The outer shell of a toy formula car drops onto a chassis tub and carries the driver's helmet, a halo and a camera pod. Measure x toward the tail from the front axle, and z from 32 mm below the axles. The tub's edge is 102 mm wide at x 115 and lies at z 22 from x 101 to 198; the shell must arch to z 48 over the front axle and 52 to 58 behind x 200. Screws of 1.7 mm enter a boss at x −79 (top z 32.1) and side lugs at x 33, y ±22.3, z 46 and x 193, y ±34.8, z 26. The helmet, 21 mm across, is screwed on at x 123.5 and has a 2.35 mm peg at x 128.3. The halo has 2.35 mm pegs at x 62, y 0 and x 124, y ±23.35; the pod has a 10 × 4.2 mm stem at x 154, with a 2.35 mm peg under its middle. A child's hand presses with 50 N at x 168, z 91. We need 100,000 a year.

A large curved shell in one bright colour, 100,000 times a year, is an injection moulding in yellow ABS, coloured through so that scratches don't show. The wall is 1.5 mm. The sides lean inward as they rise, so the shell leaves its core upward. The engine cover is a closed arch with its ridge at z 91, which leads the 50 N hand load down both flanks to the tub's edge; that crown is the place to test.

The cockpit is a well with a flat floor at z 66, where the helmet sits on a 2.5 mm screw hole and a peg hole that stops it turning. The pod's stem stands in a shallow recess, and the halo's pegs have 2.5 mm holes.

The sides slope where the four side screws go, so each gets a flat pad inside and a sunk 3.8 mm seat outside, 1.8 mm apart. These holes lie across the draw and need slides. The nose screw is vertical and needs none.

The part in build123d (millimetres):

```python
"""Body."""

import functools
import math
from build123d import *

WALL = 1.5
DRAFT = 1  # degrees
RIB_DRAFT = 0.6  # degrees
CLEAR = 2.5
BOSS = 5
SMALL_CLEAR = 1.9
SMALL_SEAT = 3.8
PEG_HOLE = 2.5
BODY_FOOT = 18
BODY_ROWS = [
    (-89.5, 4, 2.8, 27.4, 3, 1.9, 27.8, 0.9, 28, 28.1),
    (-86, 9, 7, 31, 3.5, 4.6, 31.7, 2.3, 32.1, 32.3),
    (-80, 11.8, 9.8, 33.2, 3.5, 6.4, 34.1, 3.2, 34.6, 34.8),
    (-60, 14.2, 11, 39, 3, 7.4, 40, 3.7, 40.6, 40.8),
    (-35, 17, 12.6, 46.7, 2.2, 8.4, 47.8, 4.2, 48.4, 48.6),
    (-10, 20.5, 15.7, 53.3, 2.2, 10.5, 54.4, 5, 55.1, 55.3),
    (15, 25, 19.7, 56.5, 2.5, 13, 58.6, 6.5, 59.8, 60.1),
    (40, 30, 25, 58, 3, 16.5, 61, 8, 63, 63.5),
    (60, 32.5, 28, 58.5, 3.5, 20, 61.7, 10, 65, 66),
    (65, 34, 29.5, 58, 4, 21.5, 61.6, 11, 65.6, 66.6),
    (68, 39.5, 34.5, 57, 5, 23, 61.2, 12, 66, 67),
    (71, 46, 41.5, 55.5, 6, 24.5, 60.8, 13, 66.2, 67.2),
    (77, 49, 45.5, 55.5, 7, 26, 60.4, 14.5, 66.6, 67.6),
    (95, 51, 47.5, 56.5, 9, 26, 60, 16, 67.6, 68.6),
    (115, 51, 47.5, 56, 10, 25.5, 59.5, 19, 68.6, 69.3),
    (142, 49.5, 46, 53, 11, 27.5, 57.5, 22.5, 70.8, 71.5),
    (165, 46, 42, 49, 11, 27, 55.5, 21.5, 68.3, 69.3),
    (185, 41.5, 37, 46.5, 10, 24.5, 55, 17.5, 65, 66.5),
    (199, 37, 32.5, 47, 8, 22, 55.5, 14.5, 62.7, 64.5),
    (215, 29, 24, 54, 5, 17, 58.5, 11, 62, 63.3),
    (230, 20, 15.5, 59.5, 3, 11, 61.3, 6, 62.3, 62.7),
    (245, 14, 10, 60.3, 3, 7, 61.2, 3.5, 61.7, 61.9),
]
BODY_STATIONS = [-89.5, -89, -88.2, -87, -85.5, -83.5, -81, -77, -72, -65, -56, -46, -35, -23, -10, 3, 16, 28, 39, 48, 54.5, 59, 62.5, 65, 66.7, 68.2, 69.7, 71.4, 73.5, 76.5, 81, 87, 95, 106, 118, 130, 142, 154, 166, 177, 187, 197, 206, 215, 224, 234, 245]
BODY_END = 243
RIM = [(-95, 27), (-80, 27.5), (-59, 31.5), (-43, 35.5), (-27, 35.5), (-26, 42.5), (-22, 44.5), (-14, 46.5), (-12, 47.5), (3, 48.5), (22, 48), (25, 43), (46, 42.5), (62, 40), (68.5, 38), (70.5, 31.5), (92, 31), (101, 22), (198, 22), (199.5, 52), (216, 55.5), (228, 58), (242.5, 58.3)]
COVER_FOOT = 54
COVER_ROWS = [(142, 10, 4.5, 84, 85), (143, 13, 6.3, 87, 88.5), (146, 15.5, 7.7, 88.8, 90.5), (155, 17, 8, 88.8, 91), (168, 17.5, 8, 87.5, 91), (185, 17, 7.5, 84.5, 89), (200, 15.5, 7, 81, 85.6), (220, 12.5, 6.5, 72.5, 77), (232, 10.2, 5.6, 65, 68.3), (240, 8.5, 5, 58.5, 60)]
COVER_STATIONS = [142, 142.4, 143, 144, 145.6, 148, 152, 158, 166, 176, 187, 198, 209, 220, 228, 235, 240]
NOSE_FIN = [(48, -33, 0, 8), (52, -27.5, -3, 5.6), (56, -23.5, -5, 4.4), (61, -19.5, -6.5, 3.6), (64, -17, -7.5, 3), (65.6, -14.5, -9.3, 1.6)]
HEADREST = [(63, 135, 150, 10.5), (71, 135.6, 149, 9.6), (75.5, 136.5, 148, 8), (78.7, 138.3, 146.5, 5), (79.7, 140.3, 145, 2.2)]
NOSE_VENT = (-1, 7, 4.5, 55.2)  # shallow scoop behind the fin: front x, back x, half width, floor z
COCKPIT = [(97, 8, 5), (110, 14.5, 12), (137, 14.5, 4)]  # half outline
COCKPIT_Z = 66
NOSE_SCREW = (-79, 33.9)  # x, seat z
FRONT_SCREW = (33, 24.2, 46)  # x, seat y, z
REAR_SCREW = (193, 36.6, 26)
SEAT_WALL = 1.8
HELMET_X = 123.5
HELMET_PEG = 4.8  # behind its screw
POD_X = 154
POD_SEAT = 89.8
POD_STEM = (10, 4.2)
HALO_PEGS = [(62, 0, 61.5), (124, 23.35, 58.5), (124, -23.35, 58.5)]  # x, y, tip z


def slope(degrees):
    return math.tan(math.radians(degrees))


def both(half):
    """A closed outline from its half at +y."""
    return [*half, *((p[0], -p[1], *p[2:]) for p in reversed(half) if p[1])]


def oblong(x0, x1, y0, y1, radius=0):
    return [(x0, y0, radius), (x1, y0, radius), (x1, y1, radius), (x0, y1, radius)]


def outline(points, z=0, inset=0):
    """A closed wire at height z through corners (x, y) or (x, y, radius), moved inward by inset."""
    at = [Vector(p[0], p[1], z) for p in points]
    turn = math.copysign(1, sum(a.X * b.Y - a.Y * b.X for a, b in zip(at, at[1:] + at[:1])))
    ends = []
    for k, p in enumerate(at):
        a, b = (p - at[k - 1]).normalized(), (at[(k + 1) % len(at)] - p).normalized()
        p += Vector(-a.Y - b.Y, a.X + b.X) * (turn * inset / (1 + a.dot(b)))
        if len(points[k]) < 3 or not points[k][2]:
            ends.append((p, p, a))
            continue
        radius = max(points[k][2] - inset * turn * math.copysign(1, a.cross(b).Z), 0.2)
        reach = radius * slope(a.get_angle(b) / 2)
        ends.append((p - a * reach, p + b * reach, a))
    edges = []
    for (start, end, way), after in zip(ends, ends[1:] + ends[:1]):
        if start != end:
            edges.append(Edge.make_tangent_arc(start, way, end))
        edges.append(Edge.make_line(end, after[0]))
    return Wire(edges)


def prism(points, z0, z1, draft=DRAFT, inset=0):
    """An outline raised from z0 to z1; it narrows toward z1 by the draft."""
    return Solid.make_loft([outline(points, z0, inset), outline(points, z1, inset + abs(z1 - z0) * slope(draft))], True)


def side_cut(points, y0=-100, y1=100):
    """An outline in x and z, carried across from y0 to y1."""
    return Solid.extrude(Plane.XZ.offset(-y0) * Face(outline(points)), (0, y1 - y0, 0))


def rod(d, start, end, draft=0):
    """A round boss or hole, d across at its start; it narrows toward its end by the draft."""
    way = Vector(end) - Vector(start)
    plane = Plane(start, z_dir=way)
    if draft:
        return Solid.make_cone(d / 2, d / 2 - way.length * slope(draft), way.length, plane)
    return Solid.make_cylinder(d / 2, way.length, plane)


def post(d, at, z0, z1, draft=RIB_DRAFT):
    return rod(d, (*at, z0), (*at, z1), draft)


def paired(*shapes):
    """The shapes at +y, and their mirror images."""
    return [*shapes, *(s.mirror(Plane.XZ) for s in shapes)]


def between(rows, x):
    """The row at x, on curves that pass through the given rows and never overshoot them."""
    k = max(i for i in range(len(rows) - 1) if rows[i][0] <= x or not i)
    rate = lambda i: [(v - u) / (rows[i + 1][0] - rows[i][0]) for u, v in zip(rows[i], rows[i + 1])]
    lean = lambda i: [2 * p * q / (p + q) if p * q > 0 else 0 for p, q in zip(rate(max(i - 1, 0)), rate(min(i, len(rows) - 2)))]
    h = rows[k + 1][0] - rows[k][0]
    t = (x - rows[k][0]) / h
    return [(1 + 2 * t) * (1 - t) ** 2 * a + t * (1 - t) ** 2 * h * p + t * t * (3 - 2 * t) * b + t * t * (t - 1) * h * q for a, b, p, q in zip(rows[k], rows[k + 1], lean(k), lean(k + 1))]


def within(rows, x, wall, shares):
    """The row of the room behind a wall at x: each size gives up its share of the wall, and more where the skin is steep."""
    near = [(between(rows, min(max(x + wall * t, rows[0][0]), rows[-1][0])), wall * math.sqrt(1 - t * t)) for t in (-0.9, -0.6, -0.3, 0, 0.3, 0.6, 0.9)]
    return [x, *(min(row[k] - share * depth for row, depth in near) for k, share in enumerate(shares, 1))]


def arch(x, corners):
    """A cross-section at x, from foot to foot. corners: (y, z, rounding) from the foot at +y up to the crown."""
    at = [Vector(x, y, z) for y, z, _ in corners]
    at.append(Vector(x, -at[-2].Y, at[-2].Z))
    poles = [at[0]]
    for before, p, after, (_, _, rounding) in zip(at, at[1:], at[2:], corners[1:]):
        a, b = (p + (q - p).normalized() * min(rounding, 0.4 * (q - p).length) for q in (before, after))
        poles += [(poles[-1] + a) / 2] * (before is at[0]) + [a, p, b]
    poles = poles[:-1] + [Vector(x, -p.Y, p.Z) for p in poles[-3::-1]]
    return Edge.make_bspline(poles, [0] * 3 + list(range(len(poles) - 2)) + [len(poles) - 3] * 3, 3)


def skin(arches):
    """A smooth solid lofted through arches, closed by a flat floor and flat ends."""
    steps = [0]
    for a, b in zip(arches, arches[1:]):
        steps.append(steps[-1] + (b @ 0 - a @ 0).length ** 0.7)
    top = Face.make_gordon_surface(arches, [Edge.make_spline([a @ end for a in arches], parameters=steps) for end in (0, 1)])
    edges = top.edges().sort_by(Axis.X)
    ends, feet = (edges[0], edges[-1]), edges[1:3]
    chords = [Edge.make_line(e @ 0, e @ 1) for e in ends]
    return Solid(Shell([top, Face(Wire([*feet, *chords])), *(Face(Wire([e, c])) for e, c in zip(ends, chords))]))


def stations(every, wall):
    return [every[0] + wall, *(x for x in every if x > every[0] + wall + 0.4)]


@functools.cache
def fuselage(wall=0):
    rows = [within(BODY_ROWS, x, wall, (1, 1, 1, 0.6, 0.75, 1.05, 0.55, 1, 1)) for x in stations(BODY_STATIONS, wall)]
    return skin([arch(x, [(foot, BODY_FOOT - wall, 0), (y1, z1, r), (y2, z2, 4), (y3, z3, 4), (0, top, 6)]) for x, foot, y1, z1, r, y2, z2, y3, z3, top in rows])


@functools.cache
def engine_cover(wall=0):
    rows = [within(COVER_ROWS, x, wall, (1, 1, 0.8, 1.1)) for x in stations(COVER_STATIONS, wall)]
    return skin([arch(x, [(foot, COVER_FOOT - wall, 0), (y, z, 6 - wall / 2), (0, top, 4)]) for x, foot, y, z, top in rows])


def hump(rows, wall=0):
    """A smooth hump through level ovals, or the room inside it."""
    rows = [r for r in rows if r[3] > wall + 0.7]
    levels = [rows[0][0] - wall, *(r[0] for r in rows[1:-1]), rows[-1][0] - wall / 5]
    return Solid.make_loft([outline(oblong(x0 + wall, x1 - wall, wall - w, w - wall, 0.85 * (w - wall) if 2 * w < x1 - x0 else 0.42 * (x1 - x0 - 2 * wall)), z) for z, (_, x0, x1, w) in zip(levels, rows)])


def below_rim(drop=0):
    return side_cut([*((x, z - drop) for x, z in RIM), (BODY_END + 0.5, 70), (260, 70), (260, 0), (RIM[0][0], 0)])


def side_screw_holes():
    """The seats and holes of the body's side screws, at +y."""
    return [rod(d, (x, y - depth, z), (x, 70, z)) for x, y, z in (FRONT_SCREW, REAR_SCREW) for d, depth in ((SMALL_SEAT, 0), (SMALL_CLEAR, SEAT_WALL + 0.5))]


@functools.cache
def make_body():
    vent_x0, vent_x1, vent_w, vent_z = NOSE_VENT
    vent = oblong(vent_x0, vent_x1, -vent_w, vent_w, 1.5)
    with BuildPart() as room:
        add([fuselage(WALL), engine_cover(WALL), hump(NOSE_FIN, WALL)])
        add(prism(both(COCKPIT), 75, COCKPIT_Z - WALL, 3, -WALL - 0.5), mode=Mode.SUBTRACT)
        add(prism(vent, 61, vent_z - WALL, 10, -WALL - 1), mode=Mode.SUBTRACT)
        add(post(8, (POD_X, 0), 92, POD_SEAT - 3, 2), mode=Mode.SUBTRACT)
        add(post(BOSS, (NOSE_SCREW[0], 0), 36, NOSE_SCREW[1] - SEAT_WALL, 2), mode=Mode.SUBTRACT)
        # flat pads behind the side screws
        add(paired(*(prism(oblong(x - 2.5, x + 2.5, y - SEAT_WALL, y + 6), 60, 15, 0.5, (z - 60) * slope(0.5)) for x, y, z in (FRONT_SCREW, REAR_SCREW))), mode=Mode.SUBTRACT)
    with BuildPart() as body:
        add(fuselage())
        add(prism(both(COCKPIT), 80, COCKPIT_Z, 3, -0.7), mode=Mode.SUBTRACT)
        add([engine_cover(), hump(NOSE_FIN), hump(HEADREST)])
        add(prism(vent, 61, vent_z, 10, -1), mode=Mode.SUBTRACT)
        add(room.part, mode=Mode.SUBTRACT)
        add(hump(HEADREST, WALL), mode=Mode.SUBTRACT)
        add(below_rim(), mode=Mode.SUBTRACT)
        # seats and holes for the nose screw, helmet, camera pod and halo
        add([post(SMALL_SEAT, (NOSE_SCREW[0], 0), NOSE_SCREW[1], 40, 0), post(SMALL_CLEAR, (NOSE_SCREW[0], 0), 25, 40, 0)], mode=Mode.SUBTRACT)
        add([post(CLEAR, (HELMET_X, 0), 60, 70, 0), post(PEG_HOLE, (HELMET_X + HELMET_PEG, 0), 60, 70, 0)], mode=Mode.SUBTRACT)
        add(prism(pod_foot(), POD_SEAT, 95, -DRAFT, -0.1), mode=Mode.SUBTRACT)
        add([post(PEG_HOLE, (POD_X, 0), 80, 95, 0), *(post(PEG_HOLE, (x, y), 50, 75, 0) for x, y, _ in HALO_PEGS)], mode=Mode.SUBTRACT)
        add(paired(*side_screw_holes()), mode=Mode.SUBTRACT)
    return body.part


def pod_foot():
    return oblong(POD_X - POD_STEM[0] / 2, POD_X + POD_STEM[0] / 2, -POD_STEM[1] / 2, POD_STEM[1] / 2, 1.5)


result = make_body()
```
